The rack of our picking robot stands on four posts of square steel tube, 30 x 30 with a 2 mm wall. Two M8 bolts of grade 8.8 run right through each post and clamp it to the base. Tightened fully, a bolt pulls with about 16 kN, and it needs that pull: a shove on the rack loads the joint with 1.9 kN across each bolt.

The tube's thin walls would cave in under the bolt. Design the piece that carries the clamping force from one side of the post to the other. The nut, 13 mm across flats, bears on one side of the post, and a flat plate lies against the other. The piece must stay in the post when the bolt is out. Eight go into a robot, which makes 400 a year.

The bolt's pull must travel through solid metal across the 30 mm post. A plain tube round the bolt does that. It is sawn from precision steel tube, pushed through holes in both walls and welded there, so it can't drop out when the bolt is drawn.

The bore is 9 mm, the normal clearance for M8. With 14 mm outside, the ring has an area of π/4 x (14² - 9²) = 90 mm². At 16 kN that is 177 MPa, under the 235 of S235. The 14 mm end also covers the nut's 13 mm face, so the nut presses on the sleeve and not on the tube's wall.

It is 30 mm long, the post's own width, and is dressed flush after welding so that nut and plate lie flat. At 0.15 friction the clamped joint then holds 2.4 kN against the 1.9 needed.

CAD program (CadQuery, mm):

```python
"""Post sleeve. Welded through the post and dressed flush, so that its bolt clamps solid steel."""

import cadquery as cq

CLEAR = {3: 3.4, 4: 4.5, 5: 5.5, 6: 6.6, 8: 9, 10: 10.5}  # clearance holes
POST = 30
SLEEVE_D = 14

bore = CLEAR[8]
outside = SLEEVE_D
width = POST

result = cq.Workplane("XY").circle(outside / 2).circle(bore / 2).extrude(width)
```
